Housing and cylinder of a three-jaw pneumatic gripper; 5,000 a year. Datum: centre of the robot face, z towards the jaws, which lie at 30°, 150° and 270°.

- Robot: 42 mm boss, 1.5 high. On a 53 mm circle: M6 screws at the jaw angles, M5 from above midway between, 4 mm dowels at 67.5° and 247.5°.
- Cap 41.94 × 4.25 mm from z 3.75, on a DIN 472 ring.
- Piston 39.9 mm, between z 8 and a stop at z 26; 0.6 MPa.
- Rod 11.94 mm, O-ring 12 × 1.5.
- Three-armed wedge on the rod: 30 mm across, arms 7.6 wide, sweeping z 30.9 to 41.6; enters from above.
- Jaws: ribs 16 × 7.2 mm, neck 8, underside z 32.03, sliding 4.3 mm.
- End plate 30.7 × 2 mm on z 42; M3 screws on a 22 mm circle, midway between jaws.
- M5 air ports at 70° and 110°.
- Four magnetic switches: grooves 6.5 mm wide, mouth 5.8.

One piece has to be cylinder, jaw guide and robot mount, and let a magnet's field through to the switches. That points to aluminium 6061-T6. The bar is extruded with its four switch grooves, then sawn, turned, milled and hard anodised.

The outside is 62 mm, which leaves 3 mm between bore and switch grooves: 0.6 × 20/3 = 4 MPa. A 4.5 mm floor between cylinder and wedge holds the rod seal's groove. Above it, a 16 mm well with three arms 8.06 mm wide lets the wedge sink between the jaws.

The T-slots are 16.3 × 7.26 mm with an 8.06 mm neck. Their floor is relieved by 0.3 mm under the middle, so only the jaws' ribs bear. Cones at the bore's mouth lead the seals in.

The thinnest outer wall is behind the retaining ring's groove: 0.75 mm at each switch groove.

The part in CadQuery (millimetres):

```python
"""Body."""

import cadquery as cq
from math import cos, radians, sin, tan

PLAY = 0.06  # running fits; like all sizes and limits, it holds after anodising
LEAD_IN = 0.3
DRILL_POINT = 140
PITCH = {3: 0.5, 4: 0.7, 5: 0.8, 6: 1.0}
JAW_ANGLES = (270, 30, 150)
BETWEEN_JAWS = (90, 210, 330)
BODY_D, BODY_H = 62, 44
BEVEL_W, BEVEL_H = 4, 2.2
SWITCH_ANGLES = (190, 230, 310, 350)
SWITCH_FLOOR_R, SWITCH_W, SWITCH_H, SWITCH_MOUTH, SWITCH_RAMP = 23, 6.5, 3.6, 5.8, 0.6
PROFILE_CORNER = 0.4
BOLT_CIRCLE = 53
MOUNT_M, MOUNT_THREAD, MOUNT_DRILL = 6, 12, 15  # depths
THROUGH_D, HEAD_ROOM_W, HEAD_ROOM_H = 5.5, 9.5, 9
PIN_D, PIN_SLOT, PIN_ANGLE = 4, 5, 67.5
PIN_DEPTH, PIN_DRILL = 4, 4.6
PILOT_D, PILOT_DEPTH = 42, 2
RING_T, RING_GROOVE_D, RING_GROOVE_W = 1.75, 44.5, 1.85
BORE_D, ROD_BORE_D = 40, 12
CAP_T = 4.25
CAP_END_PLAY = 0.15
CAP_Z = PILOT_DEPTH + RING_T
SHOULDER_Z = CAP_Z + CAP_T + CAP_END_PLAY
SEAL_LEAD_W = 0.4
BORE_LEAD_H = 2.2
SEAT_LEAD_H = 0.7
ROOF_Z = 26
WELL_D, WELL_Z, WELL_ARM_R = 16, 30.5, 21  # the room into which the wedge sinks
ROD_SEAL = (12, 1.5, 14.4, 2.1)
ROD_SEAL_Z = (ROOF_Z + WELL_Z) / 2
PORTS = {"shut": (70, 26, 25), "open": (110, 9, 9.4)}
PORT_M, SPOT_D, SPOT_R = 5, 10, 29.8
PORT_THREAD, PORT_DRILL, FEED_D = 5, 6.8, 1.5
JAW_L = 21
JAW_W = 8
RIB_W = 16
RIB_H = 7.2
JAW_R = 20.3  # from the axis to the middle of a shut jaw
JAW_CHAMFER = 0.4
GUIDE_Z, GUIDE_RELIEF = 32, 0.3
GUIDE_NECK, GUIDE_W, GUIDE_H = JAW_W + PLAY, RIB_W + 0.3, RIB_H + PLAY
GUIDE_END_R = JAW_R - JAW_L / 2  # centre of the T-slot's round end
PLATE_SEAT_D, PLATE_SCREW_CIRCLE = 31, 22
PLATE_T = 2
PLATE_Z = BODY_H - PLATE_T
PLATE_M = 3
PLATE_THREAD = 7
PLATE_DRILL = 8.5


def polar(radius, angle, z=0):
    return radius * cos(radians(angle)), radius * sin(radians(angle)), z


def radial(radius, angles, z=0):
    """Places on a circle, each with its x pointing away from the axis."""
    return [cq.Location(polar(radius, angle, z), (0, 0, angle)) for angle in angles]


def facing_out(radius, angle, z):
    """An upright plane that faces away from the axis."""
    return cq.Plane(origin=polar(radius, angle, z), xDir=polar(1, angle + 90), normal=polar(1, angle))


def cut_at(body, tool, places):
    """Cut the tool from the body at each of the places."""
    for place in places:
        body = body.cut(tool.val().moved(place))
    return body


def drilling(d, depth, thread=0, pointed=True):
    """What a blind hole takes away below z = 0: a chamfered mouth, a thread so deep, and the drill's point."""
    core = (d - PITCH[d] if thread else d) / 2
    point = core / tan(radians(DRILL_POINT / 2)) if pointed else 0
    threaded = [(d / 2, -thread), (core, -thread)] if thread else []
    profile = [(0, 0), (d / 2 + LEAD_IN, 0), (d / 2, -LEAD_IN), *threaded, (core, -depth), (0, -depth - point)]
    return cq.Workplane("XZ").polyline(profile).close().revolve(360, (0, 0, 0), (0, 1, 0))


def extruded_bar():
    """The extruded section: a round bar with four switch grooves."""
    half = [(0, SWITCH_W / 2), (SWITCH_H, SWITCH_W / 2), (SWITCH_H + SWITCH_RAMP, SWITCH_MOUTH / 2), (BODY_D / 2, SWITCH_MOUTH / 2)]
    groove = cq.Workplane("XY").polyline([(x, -y) for x, y in half] + half[::-1]).close().extrude(BODY_H)
    bar = cq.Workplane("XY").circle(BODY_D / 2).extrude(BODY_H)
    bar = cut_at(bar, groove, radial(SWITCH_FLOOR_R, SWITCH_ANGLES))
    # All upright edges but the round bar's seam, which lies at y = 0
    return bar.edges("|Z").filter(lambda edge: abs(edge.Center().y) > 0.1).fillet(PROFILE_CORNER)


outer, pilot, bore, rod = BODY_D / 2, PILOT_D / 2, BORE_D / 2, ROD_BORE_D / 2
seat_z = PILOT_DEPTH + RING_GROOVE_W
mount_hole = drilling(MOUNT_M, MOUNT_DRILL, MOUNT_THREAD).rotate((0, 0, 0), (1, 0, 0), 180)
pin_hole = drilling(PIN_D, PIN_DRILL).rotate((0, 0, 0), (1, 0, 0), 180)
plate_hole = drilling(PLATE_M, PLATE_DRILL, PLATE_THREAD)
port_hole = drilling(PORT_M, PORT_DRILL, PORT_THREAD, pointed=False)
body = extruded_bar()

# Cylinder with its lead-ins, rod bore, wedge well, end plate's seat, two grooves and the bevel
cylinder = (
    cq.Workplane("XZ")
    .polyline([
        (0, 0), (pilot + LEAD_IN, 0), (pilot, LEAD_IN), (pilot, PILOT_DEPTH),
        (pilot + SEAL_LEAD_W, seat_z), (pilot, seat_z + SEAT_LEAD_H), (pilot, SHOULDER_Z),
        (bore + SEAL_LEAD_W, SHOULDER_Z), (bore, SHOULDER_Z + BORE_LEAD_H), (bore, ROOF_Z),
        (rod, ROOF_Z), (rod, WELL_Z - LEAD_IN), (rod + LEAD_IN, WELL_Z),
        (WELL_D / 2, WELL_Z), (WELL_D / 2, PLATE_Z), (PLATE_SEAT_D / 2, PLATE_Z),
        (PLATE_SEAT_D / 2, BODY_H), (0, BODY_H),
    ])
    .close()
    .revolve(360, (0, 0, 0), (0, 1, 0))
)
bevel = (
    cq.Workplane("XZ")
    .polyline([(outer, BODY_H - BEVEL_H), (outer + 1, BODY_H - BEVEL_H), (outer + 1, BODY_H), (outer - BEVEL_W, BODY_H)])
    .close()
    .revolve(360, (0, 0, 0), (0, 1, 0))
)
ring_groove = cq.Workplane("XY", origin=(0, 0, PILOT_DEPTH)).circle(RING_GROOVE_D / 2).extrude(RING_GROOVE_W)
rod_groove = cq.Workplane("XY", origin=(0, 0, ROD_SEAL_Z - ROD_SEAL[3] / 2)).circle(ROD_SEAL[2] / 2).extrude(ROD_SEAL[3])
body = body.cut(cylinder).cut(bevel).cut(ring_groove).cut(rod_groove)

# Three T-slots, relieved under the middle of the jaw
neck = (
    cq.Workplane("XY", origin=(BODY_D / 2, 0, GUIDE_Z - GUIDE_RELIEF))
    .rect(BODY_D, GUIDE_NECK)
    .extrude(BODY_H)
)
guide = (
    cq.Workplane("XY", origin=(GUIDE_END_R + outer / 2, 0, GUIDE_Z))
    .slot2D(outer + GUIDE_W, GUIDE_W)
    .extrude(GUIDE_H)
)
body = cut_at(body, neck, radial(0, JAW_ANGLES))
body = cut_at(body, guide, radial(0, JAW_ANGLES))

# Chamfers under the guides' lips clear the roots of the jaws' necks
lip = GUIDE_NECK / 2 + JAW_CHAMFER
lip_chamfer = (
    cq.Workplane("YZ", origin=(0, 0, GUIDE_Z + GUIDE_H))
    .polyline([(-lip, 0), (lip, 0), (lip - 2 * JAW_CHAMFER, 2 * JAW_CHAMFER), (-lip + 2 * JAW_CHAMFER, 2 * JAW_CHAMFER)])
    .close()
    .extrude(BODY_D)
)
body = cut_at(body, lip_chamfer, radial(0, JAW_ANGLES))

# Arms of the well, for those of the wedge
well_arm = (
    cq.Workplane("XY", origin=(WELL_ARM_R / 2, 0, WELL_Z))
    .slot2D(WELL_ARM_R, GUIDE_NECK)
    .extrude(GUIDE_Z - WELL_Z)
)
body = cut_at(body, well_arm, radial(0, JAW_ANGLES))

# Through holes, with open rooms for the screws' heads
head_room = cq.Workplane("XY", origin=(HEAD_ROOM_W / 2, 0, 0)).slot2D(2 * HEAD_ROOM_W, HEAD_ROOM_W).extrude(HEAD_ROOM_H)
body = cut_at(body, head_room, radial(BOLT_CIRCLE / 2, BETWEEN_JAWS, BODY_H - HEAD_ROOM_H))
body = (
    body.copyWorkplane(cq.Workplane("XY", origin=(0, 0, BODY_H - HEAD_ROOM_H)))
    .pushPoints([polar(BOLT_CIRCLE / 2, angle) for angle in BETWEEN_JAWS])
    .cskHole(THROUGH_D, THROUGH_D + 2 * LEAD_IN, 90, BODY_H)
)

# Tapped holes for the end plate
body = cut_at(body, plate_hole, radial(PLATE_SCREW_CIRCLE / 2, BETWEEN_JAWS, PLATE_Z))

# Mounting face: tapped holes, dowel hole and dowel slot
body = cut_at(body, mount_hole, radial(BOLT_CIRCLE / 2, JAW_ANGLES))
body = cut_at(body, pin_hole, radial(BOLT_CIRCLE / 2, [PIN_ANGLE]))
pin_slot = cq.Workplane("XY").slot2D(PIN_SLOT, PIN_D).extrude(PIN_DEPTH)
body = cut_at(body, pin_slot, radial(BOLT_CIRCLE / 2, [PIN_ANGLE + 180]))
slot_x, slot_y, _ = polar(BOLT_CIRCLE / 2, PIN_ANGLE + 180)
reach = PIN_SLOT / 2 + LEAD_IN
slot_mouth = cq.selectors.BoxSelector(
    (slot_x - reach, slot_y - reach, -LEAD_IN),
    (slot_x + reach, slot_y + reach, LEAD_IN),
    boundingbox=True,
)
body = body.edges(slot_mouth).chamfer(LEAD_IN)

# Air ports
for angle, z, feed_z in PORTS.values():
    port = facing_out(SPOT_R, angle, z)
    body = body.cut(cq.Workplane(port).circle(SPOT_D / 2).extrude(BODY_D))
    body = cut_at(body, port_hole, [port.location])
    feed = cq.Workplane(facing_out(SPOT_R, angle, feed_z)).circle(FEED_D / 2).extrude(-(SPOT_R - bore + 1))
    body = body.cut(feed)

result = body
```
